At the end of each greenhouse row a worker lifts the rear of a harvesting trolley and swings it round, with up to 240 N under a full crate; this part is what the hands hold. It fixes to two parallel aluminium rails whose inner faces are 340 mm apart, each with a 6 mm T-slot for M5 nuts at the same height, free over the last 130 mm before the rails' rear ends. Measured from those ends at slot height, the grip should lie 300 to 400 mm behind and 150 to 300 mm above; the air is damp, and 20 are needed a year.

One 20 x 2 mm tube of 6061-T6 makes both sides and the grip, so nothing is welded. Every bend has the same 90 mm centreline radius and needs one former. The sides rise at 35° and put the grip 350 mm behind the rails and 207 mm above the slots.

Each side has two cross holes, 10 and 110 mm ahead of the rail's end. The rear one is the weakest section: 120 N x 360 mm = 43 N m, or about 100 MPa with the hole taken out, against a yield of about 240 MPa. The hole runs sideways, so it removes metal near the neutral axis, where bending stress is low. At 10.1 mm it takes a 10 mm sleeve right through the tube, and the M5 screw then clamps the sleeve and can't flatten the wall.

CAD program (CadQuery, mm):

```python
"""Handle. x = 0 lies midway between the rails and z = 0 at slot height; y runs rearward, and the rails' rear ends are at y = 860."""

import math
import cadquery as cq

CELL = 20
UPPER_X = 190
HANDLE_D, HANDLE_WALL, HANDLE_R, HANDLE_SLOPE = 20, 2, 90, 35  # the rear is lifted by it and swung round on the castors, with 200 N, or 240 N under a full crate
HANDLE_Y, HANDLE_SCREW_Y = (735, 915, 1210), (750, 850)  # its ends, its first bend and its grip
HANDLE_SLEEVE_D = 10  # its screws clamp sleeves that reach through the tube

HANDLE_X = UPPER_X - CELL - HANDLE_D / 2


def make_handle():
    end, bend, grip = HANDLE_Y
    side = [(end, 0), (bend, 0), (grip, (grip - bend) * math.tan(math.radians(HANDLE_SLOPE)))]
    points = [(-HANDLE_X, y, z) for y, z in side] + [(HANDLE_X, y, z) for y, z in side[::-1]]
    path = cq.Wire.makePolygon([cq.Vector(*p) for p in points]).fillet(HANDLE_R)
    handle = (
        cq.Workplane(cq.Plane(origin=(-HANDLE_X, end, 0), xDir=(1, 0, 0), normal=(0, 1, 0)))
        .circle(HANDLE_D / 2)
        .circle(HANDLE_D / 2 - HANDLE_WALL)
        .sweep(path)
    )
    screws = (
        cq.Workplane("YZ")
        .pushPoints([(y, 0) for y in HANDLE_SCREW_Y])
        .circle((HANDLE_SLEEVE_D + 0.1) / 2)
        .extrude(HANDLE_X + HANDLE_D, both=True)
    )
    return handle.cut(screws)


result = make_handle()
```
